Two exchangeable forks hang on this cross bar of a driverless forklift. Their hooks follow ISO 2328 class 2A: the bar needs a lip along its top front edge, 16 mm thick at the crest and 13 mm high, with a 20° flank behind. Each fork is 100 mm wide and locks with a 14 mm sprung pin; the normal place is ±230 mm from the middle, with one setting 30 mm to either side. Two plates carry the bar, at 300 to 320 mm each side, with shoulders 75 mm below the crest and 30 mm behind the forks. At rated load each fork pulls 8 kN forward and 4.9 kN down. An unlocked fork mustn't slide off the ends. A sensor box with M5 screws 224 mm apart sits in front, between the forks. Yearly: 120.

The standard fixes the lip, and the plates' shoulders fix the height and depth, so I start from S355 flat bar of 75 × 30 mm, sawn to 640 mm, which ends flush with the plates. The lip's flank is milled.

The worst setting has the forks at ±200 mm, 110 mm inside the supports. There the forward pull makes 0.88 kN·m and the weight 0.54. At a latch notch I count only the full section under the lip, 62 × 30 mm. That gives 95 + 28 = 123 MPa, about a third of what S355 yields at.

Six notches, 16 mm wide and 10 mm deep, take the 14 mm pins at the three settings of each fork. Each end has an M12 thread, 42 mm below the crest, for a washer of 50 mm diameter. It passes under the hook, but stands 10 mm out in front of the bar, in the way of the fork's shank. Two M5 threads, 25 mm below the crest, hold the sensor box. The bar is welded to its plates.

CAD program (CadQuery, mm):

```python
"""Upper bar."""

import math
import cadquery as cq

SIDES = (-1, 1)  # right, left
EDGE_BREAK = 0.3  # on the edges of both sawn ends, brushed by hand
FORK_Y = 230
BAR_T, BAR_H, BAR_Y, LIP, LIP_H, LIP_ANGLE = 30, 75, 320, 16, 13, 20  # ISO 2328 class 2A
LIP_SLOPE = math.tan(math.radians(LIP_ANGLE))
LIP_ROOT = BAR_T - LIP - LIP_H * LIP_SLOPE  # from the bar's back
END_STOP_Z = -42
NOTCH_Y, NOTCH_W, NOTCH_DEPTH = [s * (FORK_Y + k * 30) for s in SIDES for k in (-1, 0, 1)], 16, 10  # for the forks' latches
UNIT_EAR = 14
UNIT_LENGTH, UNIT_Z = 210, -25  # the junction box, between the forks and behind their faces

# The section of a fork bar, with its lip's crest on the x axis
bar = (
    cq.Workplane("XZ")
    .polyline([(BAR_T, 0), (BAR_T, -BAR_H), (0, -BAR_H), (0, -LIP_H), (LIP_ROOT, -LIP_H), (BAR_T - LIP, 0)])
    .close()
    .extrude(BAR_Y, both=True)
)

# Chamfers both sawn ends of the bar, which lies along y
bar = bar.edges("not |Y").chamfer(EDGE_BREAK)

notches = (
    cq.Workplane("XY")
    .pushPoints([(BAR_T / 2, y) for y in NOTCH_Y])
    .rect(BAR_T, NOTCH_W)
    .extrude(-NOTCH_DEPTH)
)
bar = bar.cut(notches)

# The M5 screws of the junction box
screws = (
    cq.Workplane("YZ", origin=(BAR_T, 0, 0))
    .pushPoints([(s * (UNIT_LENGTH + UNIT_EAR) / 2, UNIT_Z) for s in SIDES])
    .circle(5 / 2)
    .extrude(-12)
)
bar = bar.cut(screws)

for s in SIDES:
    end_stop = cq.Workplane("XZ", origin=(BAR_T / 2, s * BAR_Y, END_STOP_Z)).circle(12 / 2).extrude(s * 26)
    bar = bar.cut(end_stop)

result = bar
```
